The upper bearing of a fast pump sits in a floating mount at the top of a fixed tower. This piece closes the tower and takes the bearing's upward push. Heights in mm from the tower's top face.

- Tower: 47 diameter, three M3 threads on a 39 circle.
- Mount: its rim is 32.6 across and its top lies at 1.5. It may move 0.15 upward before it meets metal.
- An O-ring, 21 bore and 1.5 cord, lies on the bearing's outer ring at 1.5 and must be squeezed by 10%.
- Steady push from the preload spring: 40 N upward; more under shock.
- A collar of 15.4 diameter spins through the middle.
- A rotor spins overhead, with its roof at 6.5, and all round, with a 51 bore.
- Low vacuum; 2,000 a year.

Everything this plate does depends on two depths from one face, so it is turned from 6061-T6 with both cut in the same chucking.

The first step, 33.2 mm across and 1.65 deep, clears the mount's rim by 0.15 mm above and 0.3 at the side. Metal meets metal only under shock. The second, 24 mm across and 2.85 deep, leaves 1.35 mm for the 1.5 mm cord, which is the 10% squeeze. The 40 N therefore passes through rubber.

The 16 mm hole clears the spinning collar by 0.3 mm all round.

The plate is 4.5 mm thick, so the rotor's roof passes 2 mm above it. Raised screw heads would use up that gap, so the three M3 screws are countersunk flush. At 48 mm across it keeps 1.5 mm from the rotor's bore.

CAD program (OpenSCAD, mm):

```openscad
// Bearing cover.

$fn = 96;

CLEAR_3 = 3.4;
DAMPER = [2, 1.35];  // groove width and squeezed height for the cords of 1.5 that carry the bearings, squeezed by 10% only
TOWER_H = 110.5;
UPPER_BEARING_R = 12;
UPPER_BEARING_Z = 106;
BEARING_W = 6;
MOUNT_PLAY = 0.15;
MOUNT_RIM_R = 16.3;
PLATE_R = 24;
PLATE_T = 4.5;
PLATE_BORE_R = 8;
PLATE_SCREWS = 3;
PLATE_SCREW_R = 19.5;
PLATE_SINK = 6.75;
COLLAR_Z = UPPER_BEARING_Z + BEARING_W;
RIM_ROOM = COLLAR_Z + MOUNT_PLAY - TOWER_H;
THRUST_ROOM = COLLAR_Z + DAMPER[1] - TOWER_H;
PLATE_INSIDE = [
    [MOUNT_RIM_R + 0.3, 0], [MOUNT_RIM_R + 0.3, RIM_ROOM],
    [UPPER_BEARING_R, RIM_ROOM], [UPPER_BEARING_R, THRUST_ROOM],
    [PLATE_BORE_R, THRUST_ROOM], [PLATE_BORE_R, PLATE_T]
];
eps = 0.01;

module turned(section) {
    rotate_extrude()
        polygon(section);
}

// Screw hole with a 90 degree countersink, its top face at z = 0
module countersunk_hole(r, sink_r, depth) {
    translate([0, 0, -depth - eps])
        cylinder(r = r, h = depth + 2 * eps);
    translate([0, 0, r - sink_r])
        cylinder(r1 = r, r2 = sink_r + eps, h = sink_r - r + eps);
}

module plate() {
    difference() {
        turned(concat(PLATE_INSIDE, [[PLATE_R, PLATE_T], [PLATE_R, 0]]));
        for (i = [0 : PLATE_SCREWS - 1])
            rotate([0, 0, i * 360 / PLATE_SCREWS])
                translate([PLATE_SCREW_R, 0, PLATE_T])
                    countersunk_hole(CLEAR_3 / 2, PLATE_SINK / 2, PLATE_T);
    }
}

plate();
```
